Under a drone's fertiliser hopper, a sealed gear motor 42 mm across and 58 long stands out from a flat plate and needs protection from stones, spilled granules and the hose. With the origin on the motor's axis at the plate's face and y upward, the plate is 92 mm wide and reaches from y = -38 to 74, with M4 bolts at (±38.5, -22) and (±40.5, 16). The motor's 5 mm lead comes straight down from above, 20 mm off the plate, and the hopper's floor is 116 mm over the axis; 4,000 a year are wanted.

A deep cup with a flange covers the motor in one piece. PA6-GF30 suits it, since it stands knocks and fertiliser and needs no paint.

The cup is 64 mm wide but 100 high, because the lead, which drops straight into the motor's upper side, needs room to bend while the cup is slid on. That leaves about 45 mm over the motor, below an 8 mm hole for the lead's grommet. Its depth of 68 mm clears the motor's back by almost 8.

The flange follows the plate's outline and is 3 mm thick, and the four bolts stand outside the cup, where a driver reaches them. Walls are 3 mm up to a small step 32 mm from the plate, and 2.2 beyond it. With 1 degree of draft the cup leaves a plain two-part mould. The lead's hole lies across that pull, so it is drilled in a jig instead of paying for a slide.

The flange has no gasket and the grommet is a plain one, so hose water can get in, and without a drain the water would stand under the motor. A 5 mm hole through the middle of the cup's underside lets it out. It lies 8 mm from the plate, since the draft makes the cup's floor fall that way, and is drilled in the same jig.

The model, in CadQuery:

```python
"""Drive case."""

import math
import cadquery as cq

SIDES = (-1, 1)  # left, right, seen from the motor's back
DRAFT = 1
SLOPE = math.tan(math.radians(DRAFT))
DRIVE_FLANGE = [(0, -38), (30, -37), (45, -30), (46, 74)]  # half of its outline
DRIVE_BOLTS = [(side * y, z) for side in SIDES for y, z in ((38.5, -22), (40.5, 16))]
CASE_L = 68
CASE_W = 64
CASE_H = 100
CASE_Z = 19
CASE_WALL = 3
CASE_SEAM = 32
CASE_STEP = 0.8
CLEAR = {3: 3.4, 4: 4.5, 5: 5.5, 6: 6.6, 8: 9}


def mirrored(half):
    """A whole outline from its right half."""
    return half + [(-x, y) for x, y in half[::-1] if x]


def oblong(inset, height):
    """A drafted block on the plate, inset from the case's outline."""
    profile = (
        cq.Sketch()
        .rect(CASE_W - 2 * inset, CASE_H - 2 * inset)
        .vertices()
        .fillet(28 - inset)
    )
    return cq.Workplane("XY", origin=(0, CASE_Z, 0)).placeSketch(profile).extrude(height, taper=DRAFT)


def drill(origin, x_dir, normal, d, depth):
    """A bit that enters a wall at the origin, against its normal."""
    plane = cq.Plane(origin=origin, xDir=x_dir, normal=normal)
    return cq.Workplane(plane).workplane(offset=0.5).circle(d / 2).extrude(-depth - 1)


def level(z):
    """Selects the edges at a height, within the case's outline."""
    return cq.selectors.BoxSelector(
        (-CASE_W / 2 - 1, CASE_Z - CASE_H / 2 - 1, z - 0.1),
        (CASE_W / 2 + 1, CASE_Z + CASE_H / 2 + 1, z + 0.1),
        boundingbox=True,
    )


points = mirrored(DRIVE_FLANGE)
flange = cq.Sketch().polygon(points + points[:1]).vertices().fillet(4)

case = (
    cq.Workplane("XY")
    .placeSketch(flange)
    .extrude(3, taper=DRAFT)
    .union(oblong(0, CASE_SEAM))
    .union(oblong(CASE_STEP, CASE_L))
    .cut(oblong(CASE_WALL, CASE_L - CASE_WALL + CASE_STEP))
)

case = case.faces(">Z").edges().fillet(3)

# foot and roof
case = case.edges(level(3) + level(CASE_L - CASE_WALL + CASE_STEP)).fillet(CASE_WALL / 2)

case = case.cut(cq.Workplane("XY").pushPoints(DRIVE_BOLTS).circle(CLEAR[4] / 2).extrude(3))

lead = drill((0, CASE_Z + CASE_H / 2 - 20 * SLOPE, 20), (-1, 0, 0), (0, 1, SLOPE), 8, CASE_WALL)
drain = drill((0, CASE_Z - CASE_H / 2 + 8 * SLOPE, 8), (1, 0, 0), (0, -1, SLOPE), 5, CASE_WALL)  # near the plate, where the cup's floor is lowest

result = case.cut(lead).cut(drain)
```
